A pushrod inside a drone's tail cone has to turn the rudder above it. Design the piece between them. Datum: the upright rudder axis, with z up from the ground; mm.

It stands on a bearing boss whose top is at z 96. A ground steel pin, 5 in diameter, rises from that bearing to z 107. The rudder's carbon spar, also 5, comes down to z 110. The rudder's foam begins at z 128, with a nose radius of 6.5 and a trailing edge, 3 thick, 36.5 behind the axis.

Between them is the cone's roof, with a 12 mm hole round the axis; its top reaches z 123.5. The rod's M2 ball link runs nearly fore and aft, 16 to the right of the axis, and sits on a face at z 107. Travel is ±25°. The servo, whose arm is also 16 long, can stall at 0.45 N·m. Dust, 0 to 40 °C; 50 needed a year.

One piece can be lever, shaft and the rudder's end rib, which leaves no joint to work loose between them. It has arms at two levels, and 50 a year don't pay for a mould, so I sinter it in nylon.

A 10 mm boss runs from z 96 to 128 and clears the roof's hole by 1 mm. Pin and spar are glued into one bore, reamed to 5.03 mm right through so that they line up. The pin gets 11 mm of it and the spar 18.

The lever is 2.5 mm thick, with a 2.2 mm hole at 16 mm. At stall the rod pushes with 0.45 / 0.016 = 28 N. Where the lever leaves the boss, 11 mm from the hole, it is 7.1 mm wide: 309 / 21 = 15 MPa, which nylon bears.

On top, a 4 mm plate with the rudder's outline is glued to the foam. It clears the roof by 0.5 mm.

CAD program (CadQuery, mm):

```python
"""Rudder crank. The rudder's root rib and its lever; the foot pin and the spar are bonded into one reamed hole.

x runs to the right, y forward and z up from the ground; the rudder axis stands at x = 0, y = -892.
"""

import cadquery as cq

REAMED = 0.03  # play of a ground pin in a reamed hole
EDGE_T = 3
ARM_Z = 11.75
ARM_T = 2.5
ARM_LONG = 16
ROD_HOLE = 2.2
RUDDER_Z = (128, 402)
RUDDER_Y = -892
RUDDER = [(RUDDER_Z[0] - 4, 6.5, -928), (300, 6.5, -951)]
PIVOT_D = 5
CRANK_D = 10
RUDDER_BOSS_Z = (81, 96)
RUDDER_SERVO_Z = 94


def flap_section(hinge, span, radius, tail):
    """Elevator or rudder: a round nose about the hinge and straight flanks."""
    return (
        cq.Workplane("XY", origin=(0, 0, span))
        .moveTo(-radius, hinge)
        .threePointArc((0, hinge + radius), (radius, hinge))
        .lineTo(EDGE_T / 2, tail)
        .lineTo(-EDGE_T / 2, tail)
        .close()
        .val()
    )


LEVER_Z = RUDDER_SERVO_Z + ARM_Z

zs = (RUDDER_BOSS_Z[1], RUDDER_Z[0])

# The root rib ends at RUDDER_Z[0], part of the way along the straight trailing edge
(low, radius, low_tail), (high, _, high_tail) = RUDDER
rib_tail = low_tail + (high_tail - low_tail) * (zs[1] - low) / (high - low)
rib = cq.Workplane(
    obj=cq.Solid.makeLoft(
        [
            flap_section(RUDDER_Y, low, radius, low_tail),
            flap_section(RUDDER_Y, zs[1], radius, rib_tail),
        ],
        True,
    )
)

lever_plane = cq.Workplane("XY", origin=(0, RUDDER_Y, LEVER_Z))
lever = (
    lever_plane.polyline([(0, -4), (0, 4), (ARM_LONG, 2.6), (ARM_LONG, -2.6)])
    .close()
    .extrude(ARM_T / 2, both=True)
    .union(lever_plane.center(ARM_LONG, 0).circle(2.6).extrude(ARM_T / 2, both=True))
    .cut(lever_plane.center(ARM_LONG, 0).circle(ROD_HOLE / 2).extrude(ARM_T, both=True))
)

axis = cq.Workplane("XY", origin=(0, RUDDER_Y, zs[0]))
crank = (
    axis.circle(CRANK_D / 2)
    .extrude(zs[1] - zs[0])
    .union(rib)
    .union(lever)
    .cut(axis.circle((PIVOT_D + REAMED) / 2).extrude(zs[1] - zs[0]))
)

result = crank
```
